We need the post that holds up the lower nut of a lifting column. Datum: the top of the foot plate, on the lead screw's axis. The nut's flange, 36 mm across with three M3 clearance holes on a 29 mm circle, must sit 261 mm above the plate. Its body, 21.7 mm across and 20 long, hangs down from there. The 14 mm screw runs on downward, with a 20 mm stop washer at its end that travels between 14 mm above the plate and the nut.

The nut presses down with 700 N, 1,400 at peak, and twists with up to 2 N m. When the robot is hoisted, the base pulls on it with about 200 N. A 42 mm motor passes alongside, its axis 40 mm from the screw's. Dry and indoors; 300 a year.

Screw, washer and nut body all need the middle free, so this is a tube: 6061 aluminium, sawn a little long, faced square to 261 mm and tapped at both ends. The saw alone won't do: an end 0.2 mm out of square across its 36 mm would lean the top by 0.2 / 36 × 261 = 1.5 mm, which binds the screw and uses up the 1 mm to the motor. Faced square within 0.02 mm, it leans 0.15 mm. The 22 mm bore passes the nut's body and leaves the washer 1 mm all round.

The outside matches the nut's flange at 36 mm. It can hardly be larger: the motor's side is 40 − 21 = 19 mm from the axis, which leaves 1 mm. The wall is then 7 mm, and the 29 mm circle lies at its middle, so each M3 thread has 2 mm of metal on both sides. The same three-hole pattern at the bottom takes screws through the foot plate, and these hold the pull when the robot is hoisted.

Strength is no issue: 1,400 N on about 616 mm² at the tapped ends is 2.3 MPa.

The model, in OpenSCAD:

```openscad
// Stand tube. z is up from the floor, and x = y = 0 is the column's axis.
// The brief's datum, the foot plate's top on the lead screw's axis, lies at (-26, -15, 124).

$fn = 96;
eps = 0.01;

BASE_TOP = 118;
STAGE_STROKE = 225;

// M3 screws
SCREW_D = 3;
PITCH = 0.5;
SCREW_LENGTH = 12;

FOOT_TOP = BASE_TOP + 6;
DECK_Z = 400;
THREAD_LENGTH = 260;
DOWN_SCREW = [-26, -15, 0];
NUT_BODY = [22, 20];    // diameter, length
NUT_FLANGE = [36, 5];   // diameter, thickness
NUT_CIRCLE = 29;
STAND_TOP = DECK_Z - THREAD_LENGTH + STAGE_STROKE + NUT_BODY[1];
NUT_GRIP = NUT_FLANGE[1];
STAND_GRIP = FOOT_TOP - BASE_TOP;

module bolt_circle(diameter, count, start = 45) {
    for (k = [0 : count - 1])
        rotate([0, 0, start + 360 * k / count])
            translate([diameter / 2, 0, 0])
                children();
}

// Drilled from the origin along -z.
module hole(d, depth) {
    translate([0, 0, -depth])
        cylinder(d = d, h = depth + eps);
}

module tapped(grip) {
    thread = SCREW_LENGTH - grip + 2 * PITCH;
    hole(SCREW_D - PITCH, thread + 2 * PITCH);
    hole(SCREW_D, thread);
}

translate(DOWN_SCREW)
    difference() {
        translate([0, 0, FOOT_TOP])
            cylinder(d = NUT_FLANGE[0], h = STAND_TOP - FOOT_TOP);

        translate([0, 0, FOOT_TOP - eps])
            cylinder(d = NUT_BODY[0], h = STAND_TOP - FOOT_TOP + 2 * eps);

        // foot plate's screws, from below
        translate([0, 0, FOOT_TOP])
            bolt_circle(NUT_CIRCLE, 3, 60)
                rotate([180, 0, 0])
                    tapped(STAND_GRIP);

        // lower nut's screws, from above
        translate([0, 0, STAND_TOP])
            bolt_circle(NUT_CIRCLE, 3, 60)
                tapped(NUT_GRIP);
    }
```
